Two steel trunking casings meet with their cut ends 4 mm apart. This part joins their backs; a cover on the front shares load and earth current equally. We need 30,000 a year.

Each casing's trough is 80 mm wide outside, and its lips begin 16 mm ahead of its back. Steel pillars end in rims 9.4 mm across, 0.6 mm proud of the back, at ±80 mm from the joint's middle and ±34.1 mm from the centreline. Behind each goes an M5 clinch nut with a 6.4 mm shank, 0.9 mm long, and an 8.7 mm head. Each screw pulls 3500 N.

The part stays on one length by two 3 mm rivets, 15 mm from the middle at ±33 mm. One fitter pushes the other length in along the run.

Mid-span bending is 43 N/m x (3 m)² / 8 = 48 N m; half comes here. Both links together must conduct like 15 mm² of copper.

This is a splice, a guide and an earth link, so one folded steel channel does all three. Galvanised DX51D, 1 mm thick, suits a progressive die at this volume and just contains the nuts' 0.9 mm shanks.

The web rests on the pillar rims, 0.6 mm behind the troughs. The inside is 81.2 mm wide, which leaves 0.6 mm at each side too. Two dimples, 0.6 mm deep, bring the web to the casing at the rivets, which would otherwise bend it across the gap. At each end, tongues on web and legs turn out 20 degrees; they add about 1.5 mm a side to guide the next length in.

Steel conducts about an eighth as well as copper, so half the earth path needs 7.5 x 8 = 60 mm². The section has 109 mm², and 96 mm² at the nut holes.

The bending pulls 24 / 0.0682 = 350 N at each screw. Clamping friction holds about 0.15 x 3500 = 525 N. Under a nut's head the pressure is 3500 / 27.3 = 128 MPa.

The model, in CadQuery:

```python
"""Joint channel. Back of the sleeve, riveted to its own length on two dimples. The screws clamp it to the pillars as an earth link.

Drawn from the joint's middle, with x along the run and z forward. z = 0 is the face of the casing's front sheet, 18.5 mm ahead of the trough's back.
"""

import math

import cadquery as cq

DEPTH = 27.5
BUTT = 2  # from a cut end to the joint's middle
TROUGH = 80
LIP = 9
BACK = LIP - DEPTH
PILLAR_X = 78
SCREW_Y = 34.1
RIM = 0.6
RIVET_HOLE = 3.1
JOINT_LENGTH = 200
CHANNEL_T, CHANNEL_LEG, TONGUE_W, TONGUE_L = 1, 12.5, 10, 5
DIMPLE_D, DIMPLE_X, DIMPLE_Y = 6, 15, 33
RELIEF = 0.6
NUT_HOLE = 6.4
SCREW_X = PILLAR_X + BUTT
CHANNEL_Z = BACK - RIM - CHANNEL_T
JOINT_HOLES = [(x, y) for x in (SCREW_X, -SCREW_X) for y in (SCREW_Y, -SCREW_Y)]
DIMPLES = [(DIMPLE_X, DIMPLE_Y), (DIMPLE_X, -DIMPLE_Y)]


def flared_strip(t, flat, angle, leg, width):
    """Strip along x whose ends turn up as lead-ins."""

    def bend(radius, turn):
        a = math.radians(turn)
        return flat + radius * math.sin(a), 2 * t - radius * math.cos(a)

    return (
        cq.Workplane("XZ")
        .moveTo(0, 0)
        .lineTo(*bend(2 * t, 0))
        .threePointArc(bend(2 * t, angle / 2), bend(2 * t, angle))
        .polarLine(leg, angle)
        .polarLine(t, angle + 90)
        .lineTo(*bend(t, angle))
        .threePointArc(bend(t, angle / 2), bend(t, 0))
        .lineTo(0, t)
        .close()
        .extrude(width / 2, both=True)
        .mirror("YZ", union=True)
    )


inside_width = TROUGH + 2 * RIM
inside = (
    cq.Workplane("XY", origin=(0, 0, CHANNEL_Z + CHANNEL_T))
    .box(JOINT_LENGTH, inside_width, CHANNEL_T + CHANNEL_LEG, centered=(True, True, False))
    .edges("|X and <Z")
    .fillet(CHANNEL_T)
)
channel = (
    cq.Workplane("XY", origin=(0, 0, CHANNEL_Z))
    .box(JOINT_LENGTH, inside_width + 2 * CHANNEL_T, 2 * CHANNEL_T + CHANNEL_LEG, centered=(True, True, False))
    .edges("|X and <Z")
    .fillet(2 * CHANNEL_T)
    .cut(inside)
)

# Tongues on web and legs lead the next length in
tongue = flared_strip(CHANNEL_T, JOINT_LENGTH / 2 + RELIEF, 20, TONGUE_L - CHANNEL_T, TONGUE_W)
for angle, place in (
    (180, (0, SCREW_Y, BACK - RIM)),
    (-90, (0, TROUGH / 2 + RIM, BACK - RIM + CHANNEL_T + CHANNEL_LEG - TONGUE_W / 2)),
):
    placed = tongue.rotate((0, 0, 0), (1, 0, 0), angle).translate(place)
    channel = channel.union(placed).union(placed.mirror("XZ"))

dimples = (
    cq.Workplane("XY", origin=(0, 0, CHANNEL_Z))
    .pushPoints(DIMPLES)
    .circle(DIMPLE_D / 2 + RIM)
    .extrude(RIM, taper=45)
)
channel = channel.union(dimples.translate((0, 0, CHANNEL_T))).cut(dimples)

result = (
    channel.copyWorkplane(cq.Workplane("XY"))
    .pushPoints(DIMPLES)
    .hole(RIVET_HOLE)
    .copyWorkplane(cq.Workplane("XY"))
    .pushPoints(JOINT_HOLES)
    .hole(NUT_HOLE)
)
```
